We need 80 of these a year: a column on a walking robot's upper deck that carries a clevis, against which a leg's lift cylinder pushes.

Datum is the deck's top face, on the column's axis.
- Deck: a round seat 40.6 mm across and 0.5 mm deep, with a 26 mm hole in its middle. Three M3 screws come up on a 34.5 mm circle at 60, 180 and 300°.
- Clevis: its underside lies at 58.8 mm. Its spigot, 19.99 mm across, needs 21.5 mm of guidance, ends 24.8 mm down, and carries a circlip 27 mm across just below the guided length.
- A 3 mm dowel at 15.5 mm radius and 37° sets the clevis's heading, half its 10 mm length in each piece.

Two 3 mm oil hoses rise through the inside. The cylinder pushes with up to 314 N, 82 mm above the deck. Indoor use, in full view.

The push tips the column with 314 N × 82 mm = 25.7 N m. A wide foot keeps the screws small: at 40.5 mm across, the worst-placed M3 sees about 575 N. Bending is only 5 MPa, so the inside can be generous.

I turn it from 6061 bar. The lower bore is 28.5 mm, which passes the hoses and lets the 27 mm circlip go on from below. It also leaves a 6 mm wall, with 1.5 mm of metal on each side of the M3 threads. These are 7.5 mm deep.

The top 21.5 mm narrows to 20.02 mm for the spigot, 0.03 mm of play, with a lead-in. The total length is 59.3 mm, as the foot stands 0.5 mm down in its seat, which centres it. One hole stays off the axis at the top: 2.98 mm and 5 mm deep, so that the dowel is pressed in here and slides into the clevis.

CAD program (CadQuery, mm):

```python
"""Post."""

import math
import cadquery as cq

PITCH = {2: 0.4, 2.5: 0.45, 3: 0.5, 4: 0.7, 5: 0.8, 6: 1}
LEAD = 0.4  # lead-in of bores and shaft ends
UPPER_SKIN = 2.5
GROMMET_T = 2
POST_D, POST_H = 40.5, 58.8
POST_BORE = 28.5
POST_CIRCLE = 34.5
SPOT_DEPTH = UPPER_SKIN - GROMMET_T
BEARING_BORE = 20
PRESS = 0.02
SLIP = 0.02
DOWEL_D = 3
DOWEL_L = 10
SPIGOT_SEAT_L = 21.5
CLEVIS_DOWEL_R, CLEVIS_DOWEL_ANGLE = 15.5, 37


def polar(r, angle):
    return r * math.cos(math.radians(angle)), r * math.sin(math.radians(angle))


def core_depth(m, depth):
    return depth + 1.6 * PITCH[m]


def post_screws(d, depth):
    return (
        cq.Workplane("XY", origin=(0, 0, -SPOT_DEPTH))
        .polarArray(POST_CIRCLE / 2, 60, 360, 3)
        .circle(d / 2)
        .extrude(depth)
    )


CLEVIS_DOWEL = polar(CLEVIS_DOWEL_R, CLEVIS_DOWEL_ANGLE)
DEPTH_M3 = 7.5
SEAT = BEARING_BORE + SLIP

post_outside = [(POST_D - 0.4, -SPOT_DEPTH), (POST_D, 0.2 - SPOT_DEPTH), (POST_D, POST_H - 0.3), (POST_D - 0.6, POST_H)]
post_inside = [(SEAT + 2 * LEAD, POST_H), (SEAT, POST_H - LEAD), (SEAT, POST_H - SPIGOT_SEAT_L), (POST_BORE, POST_H - SPIGOT_SEAT_L),
               (POST_BORE, LEAD - SPOT_DEPTH), (POST_BORE + 2 * LEAD, -SPOT_DEPTH)]

post = (
    cq.Workplane("XZ")
    .polyline([(d / 2, z) for d, z in post_outside + post_inside])
    .close()
    .revolve(360, (0, 0, 0), (0, 1, 0))
    .cut(post_screws(3, DEPTH_M3))
    .cut(post_screws(3 - PITCH[3], core_depth(3, DEPTH_M3)))
)

clevis_dowel = (
    cq.Workplane("XY", origin=(0, 0, POST_H))
    .center(*CLEVIS_DOWEL)
    .circle((DOWEL_D - PRESS) / 2)
    .extrude(-DOWEL_L / 2)
)

result = post.cut(clevis_dowel)
```
